When a laminating chamber is pumped out, outside air pushes its platen upward. Six ribs across the underside must keep it flat. Please design the rib.

- The platen is 50 mm thick, with a backing plate of 15 welded under it. The backing reaches 1,480 either side of the centreline.
- The lid's frame holds the platen down along two lines, 2,850 apart.
- The busiest rib supports 1,378 of the platen's length at 0.1 MPa, or 138 N/mm.
- The platen may bow 1 at most.
- Each rib lies along a row of slot welds in the backing, 16 wide.
- A belt returns 600 below the backing, and 100 of insulation must fit under the rib.
- It works at up to 180 °C, and is loaded anew every cycle, day and night.
- The line needs 2,160 ribs a year.

Stiffness rules here, and depth gives it most cheaply. The rib is a plate 50 thick and 450 deep, which with its insulation leaves 50 above the belt.

**Load.** 138 N/mm x 2,850² / 8 = 140 kN m. Together with the 65 of platen and backing above it, the rib bears about 38 N/mm² at its lower edge. At 180 °C, with taper and shear counted, the platen bows about 0.48 at the rib. Between ribs, which stand up to 1,450 apart, it bows 0.1 x 1,450⁴ / (384 x 190,000 x 65³ / 12) = 0.26 more. That makes about 0.74. With a rib 25 thick it would be 0.87 + 0.26, or about 1.1, which is 0.1 too much. Channels soften the platen further, and 0.26 is left for their share. That share is to be tested.

**Thickness.** The lower edge is squeezed, and could buckle sideways. At 50 thick it would do so only at about 0.43 x 190,000 x (50 / 450)² = 1,010 N/mm², far beyond its yield. The 50 also covers the slot welds of 16. The insulation's slot for the rib must be 54 wide, which leaves 2 on either side; that is asked of the insulation's designer.

**Outline.** The rib is 2,880 long, so it reaches past both lines of support. The moment fades toward them, so beyond 800 from the middle the depth tapers to 200. That saves 63 kg a rib.

Flame-cut S235 plate suits this flat shape and its long welds. It is stress relieved with the platen.

The model, in OpenSCAD:

```openscad
// Platen rib. Welded under a row of the backing's slot welds, it carries the air's pressure out to the clamp frame.

$fn = 96;

PLATEN_RIB_T = 50;
PLATEN_RIB_H = 450;
PLATEN_RIB_END_H = 200;
PLATEN_RIB_X = 1440;
PLATEN_RIB_KNEE = 800;
thick = PLATEN_RIB_T;
longer = 0;
deeper = 0;

half = [
    [PLATEN_RIB_X + longer, 0],
    [PLATEN_RIB_X + longer, -PLATEN_RIB_END_H - deeper],
    [PLATEN_RIB_KNEE + longer, -PLATEN_RIB_H - deeper]
];

module rib() {
    rotate([90, 0, 0])
        linear_extrude(height = thick, center = true)
            polygon(concat(
                [for (p = half) [-p[0], p[1]]],
                [for (i = [len(half) - 1 : -1 : 0]) half[i]]
            ));
}

rib();
```
